This hollow shaft carries the drive for a robot's fourth axis down its forearm, with another shaft turning inside it. Zero is the rear face of its gear wheel.

- 0 to 34: wheel, bore 55, keyway 6 wide. A recess 72 across and 6.5 deep in its rear leaves room to retain it.
- 34 to 52: ball bearing 55 × 90 × 18, which locates the shaft.
- 56 to 64 and 732 to 740: lip seals 60 × 80 × 8.
- 763 to 777: a sleeve with an internal spline, module 1, 54 teeth. It must slide on and off and allow for heat growth.
- Inside: a 38 mm shaft. Its bearing, 35 × 47 × 7, lies at 0 to 7, and a seal of the same size at 767 to 774.

The forearm narrows to a 66 bore. Torque peaks at 70 N m, at 1,575 rpm. Build rate: 150 a year.

Drawn 42CrMo4 tube, 62 by 44, needs turning only at its ends. It leaves 2 mm to the forearm and 3 to the inner shaft.

The shaft is 775 long. From the rear it has a slip seat for the wheel with a key and a circlip groove, the bearing's seat, and a 60 shoulder that is also the first seal's track. A second 60 track lies near the front. Both tracks are induction-hardened and plunge-ground, and begin with 20 degree cones for the lips. The first cone starts at 58.5, which is 2.5 more than the 56 that a 60 seal wants, and its bare edge can nick the lip. A cone from 56 would leave the bearing a shoulder only 0.5 high, less than the 1.1 of its ring's own corner. So that seal goes on over a fitting sleeve, bored 55.1, that butts against the shoulder. Its outside rises from 56 to 59, which covers the edge by 0.25.

The front 13 mm carry the hobbed spline. Before it a neck of 51, 12 long, lets the hob run out. With the 44 bore the neck sees only 6 MPa in shear at 70 N m. The spline slides, so the shaft can lengthen from its one bearing.

The ends are bored 47, with 0.03 of play at the rear for the bonded bearing and 0.03 of grip at the front for the seal.

The part in CadQuery (millimetres):

```python
"""Outer shaft."""

import math
import cadquery as cq

FOREARM_LENGTH = 1125
PLAY = 0.04
SEAT = 0.01
BOND = 0.03

# A greased involute spline, centred on its flanks, on which the wrist plugs into a drive shaft.
MODULE, TEETH = 1, 54
MALE = (278, 291)  # from and to, from the wrist centre
TIP, NECK = 55.5, 51
HOB_RUN = 12
LIP_CONE = 20


def polar(r, angle):
    return r * math.cos(math.radians(angle)), r * math.sin(math.radians(angle))


def lead_in(rise):
    """The length of a lead-in for a seal's lip."""
    return round(rise / math.tan(math.radians(LIP_CONE)), 1)


def involute(teeth, module, r, backlash):
    """Half the angle that a tooth spans at radius r."""
    pitch_r, pressure = teeth * module / 2, math.radians(20)
    there = math.acos(min(pitch_r * math.cos(pressure) / r, 1))
    return (math.pi - backlash) * module / 4 / pitch_r + math.tan(pressure) - pressure - math.tan(there) + there


def toothed(sketch, teeth, module, backlash):
    """Draws the outline of an involute spur gear; a tooth lies on +x."""
    r = teeth * module / 2
    flank = [(r + h * module, math.degrees(involute(teeth, module, r + h * module, backlash))) for h in (-0.95, -0.5, 0, 0.5, 1)]
    root_r, root_angle = r - 1.25 * module, flank[0][1] + math.degrees(0.22 * module / r)
    step = 360 / teeth
    sketch = sketch.moveTo(*polar(flank[0][0], -flank[0][1]))
    for k in range(teeth):
        a = k * step
        rising = [polar(at, a - half) for at, half in flank]
        falling = [polar(at, a + half) for at, half in reversed(flank)]
        sketch = (
            sketch.spline(rising[1:], includeCurrent=True)
            .threePointArc(polar(r + module, a), falling[0])
            .spline(falling[1:], includeCurrent=True)
            .lineTo(*polar(root_r, a + root_angle))
            .lineTo(*polar(root_r, a + step - root_angle))
            .lineTo(*polar(flank[0][0], a + step - flank[0][1]))
        )
    return sketch.close()


SHAFT_SEAL = (60, 80, 8)
MIDDLE_SEAL = (35, 47, 7)
OUTER_REAR = -72  # rear end, from the elbow
OUTER_L = FOREARM_LENGTH + OUTER_REAR - MALE[0]
NECK_END = OUTER_L + MALE[0] - MALE[1]
NECK_START = NECK_END - HOB_RUN
TRACK_L = 22

rear_r = (55 - BOND) / 2
bearing_r = (55 + SEAT) / 2
track_r = SHAFT_SEAL[0] / 2
tip_r = TIP / 2
rear_bore_r = (47 + BOND) / 2
seal_bore_r = (MIDDLE_SEAL[1] - BOND) / 2
seal_z = OUTER_L - MIDDLE_SEAL[2] - 1

outside = [
    (rear_r - 0.4, 0),
    (rear_r, 0.4),
    # the groove of a circlip
    (rear_r, 4.35),
    (26, 4.35),
    (26, 6.5),
    (rear_r, 6.5),
    (rear_r, 34),
    (bearing_r, 34),
    (bearing_r, 52),
    # the bearing needs the face inside the first cone, so the first seal goes on over a fitting sleeve
    (track_r - 0.75, 52),
    (track_r, 52 + lead_in(0.75)),
    (track_r, 52 + TRACK_L),
    (30.6, 52 + TRACK_L),
    (31, 52 + TRACK_L + 0.4),
    (31, NECK_START - TRACK_L - 0.4),
    (30.6, NECK_START - TRACK_L),
    (track_r, NECK_START - TRACK_L),
    (track_r, NECK_START - lead_in(track_r - tip_r)),
    (tip_r, NECK_START),
    (NECK / 2, NECK_START),
    (NECK / 2, NECK_END),
    (tip_r, NECK_END),
    (tip_r, OUTER_L - 0.4),
    (tip_r - 0.4, OUTER_L),
]
inside = [
    (rear_bore_r + 0.5, 0),
    (rear_bore_r, 0.5),
    (rear_bore_r, 7),
    (22.5, 7),
    (22, 7.5),
    (22, seal_z - 0.5),
    (22.5, seal_z),
    (seal_bore_r, seal_z),
    (seal_bore_r, OUTER_L - 0.5),
    (seal_bore_r + 0.5, OUTER_L),
]
shaft = cq.Workplane("XZ").polyline(outside + inside[::-1]).close().revolve(360, (0, 0, 0), (0, 1, 0))

# The seat of a DIN 6885 A key, on the +x side
keyseat = cq.Workplane("YZ", origin=(55 / 2 - 3.5, 0, 21)).slot2D(18, 6, 90).extrude(6)

# Hobs the teeth on the shaft's end; the spline's play comes off them.
hobbed = toothed(
    cq.Workplane("XY", origin=(0, 0, NECK_END - 1)).circle((TIP + 4) / 2),
    TEETH, MODULE, 2 * PLAY / MODULE,
).extrude(OUTER_L - NECK_END + 2)

result = shaft.cut(keyseat).cut(hobbed)
```
